Changing a robot's six battery packs means reaching the front three, which are plugged in behind the others. A loose carrier should bring all six out through the rear door with one pull by hand. Five are needed a year.

Origin at the middle of the pack group, on the tray's floor; x points to the rear.
- Tray: 188 mm wide inside with 2 mm bend radii, ends at x = ±127, height 114.5 mm.
- Packs: 112 mm high, 8.4 kg in all. The group reaches x = ±127.2 and y = ±93.3.
- Front plugs: they lie ahead of x = -127, above z = 64, with their leads above z = 34. Allow 100 N to free them.
- Door: its inner face is at x = 157.4. It must stop the carrier from drifting back. It carries the rear packs' plugs, whose leads stay above z = 15.
- Door opening: 234 mm wide, in the base's shell. Its sill is at z = -2.5, and the shell's wall goes on down from there, with its inner face also at x = 157.4.
- The carrier must stop at its place when pushed in.
- It slides on bare aluminium, without grease.

The tray is only 2.5 mm higher than the packs, so the carrier can only be a thin sheet. I make it from 2 mm 5052, laser cut with two bends, and anodise it so that it slides on the tray without galling.

The front bend raises a lip 22 mm high. It pulls the front packs off their plugs and stays far below them. Even if all 100 N acted at its top, 100 × 22 N mm on 183 × 2² / 6 = 122 mm³ gives 18 MPa.

The sheet is 183 mm wide, so its edges stay off the tray's bend radii. Behind the tray it widens to 200 mm, and these ears meet the tray's ends when it is pushed home. It ends 0.5 mm short of the door, which then holds it in.

The rear bend turns the edge at the door up into a lip 14 mm high, to pull on. A slot of 110 × 18 mm in the strip behind the packs would be simpler, but the sill lies only 2.5 mm below the sheet, so fingers hooked through the slot would be trapped against the shell after 7 mm of travel. They hook over the lip from above instead, in the 28 mm between it and the packs, and pass clear over the sill. The lip's top stays 1 mm below the lowest that the rear plugs' leads may hang. The packs can't pass over it, so they are laid on the slide before it is pushed in; the push goes on the packs, so that the front ones seat on their plugs.

The model, in build123d:

```python
"""Battery slide. The six packs lie on it. Drawn back by its rear lip, it pulls the front three off their plugs, and brings them out through the door behind the others."""

import math
from build123d import *

BASE_X = 54  # the middle of the base
CORNER_R = 80
CORNER_TURN = 82
LINK_FLAT = 5
BOW_R = 1420
SHELL_T = 3
BATTERY = (112, 62, 127)
BATTERY_X = 165
TRAY_T = 2
TRAY_R = 2
SLIDE_LIP, SLIDE_HALF, SLIDE_EAR, SLIDE_GRIP = 22, 91.5, 100, 14  # the packs lie on a slide; its grip is a rear lip of this height


def sin(a):
    return math.sin(math.radians(a))


def cos(a):
    return math.cos(math.radians(a))


BOW_TURN = 90 - CORNER_TURN
BASE_HALF = CORNER_R * (1 - cos(CORNER_TURN)) + LINK_FLAT * sin(CORNER_TURN) + BOW_R * sin(BOW_TURN)
PACK_END, DOOR_X = BATTERY[2] + 0.15, BASE_X + BASE_HALF - SHELL_T  # from the tray's middle to a pack's face; the inside of the door
SLIDE_END = DOOR_X - BATTERY_X - 0.5  # from the tray's middle to the rear lip's outer face


def slide_plan(front):
    """From the tray's middle, so far toward the front, and back to the rear lip's bend. Its ears stop against the tray's end."""
    ears, end = BATTERY[2] + 0.2, SLIDE_END - TRAY_T - TRAY_R
    half = [(-front, SLIDE_HALF), (ears, SLIDE_HALF), (ears, SLIDE_EAR), (end, SLIDE_EAR)]
    with BuildSketch() as plan:
        Polygon(*[(x, -y) for x, y in half], *half[::-1], align=None)
    return plan.sketch


lip = -PACK_END - TRAY_R
with BuildPart() as slide:
    with BuildSketch(Plane.XZ) as profile:
        Polygon((lip - TRAY_T, 0), (0, 0), (0, TRAY_T), (lip, TRAY_T), (lip, SLIDE_LIP), (lip - TRAY_T, SLIDE_LIP), align=None)
        for corner, r in (((lip, TRAY_T), TRAY_R), ((lip - TRAY_T, 0), TRAY_R + TRAY_T)):
            fillet(profile.vertices().sort_by_distance(corner)[0], r)
    extrude(amount=SLIDE_HALF, both=True)
    extrude(slide_plan(PACK_END), TRAY_T, dir=(0, 0, 1))
    inside, root = SLIDE_END - TRAY_T, SLIDE_END - SLIDE_GRIP
    with BuildSketch(Plane.XZ) as grip:  # rear lip, which fingers hook over from above
        Polygon((root, 0), (SLIDE_END, 0), (SLIDE_END, SLIDE_GRIP), (inside, SLIDE_GRIP), (inside, TRAY_T), (root, TRAY_T), align=None)
        for corner, r in (((inside, TRAY_T), TRAY_R), ((SLIDE_END, 0), TRAY_R + TRAY_T)):
            fillet(grip.vertices().sort_by_distance(corner)[0], r)
    extrude(amount=SLIDE_EAR, both=True)
    fillet(slide.edges().filter_by(Axis.X).group_by(Axis.X)[-1], 5)  # the rear lip's upper corners

result = slide.part
```
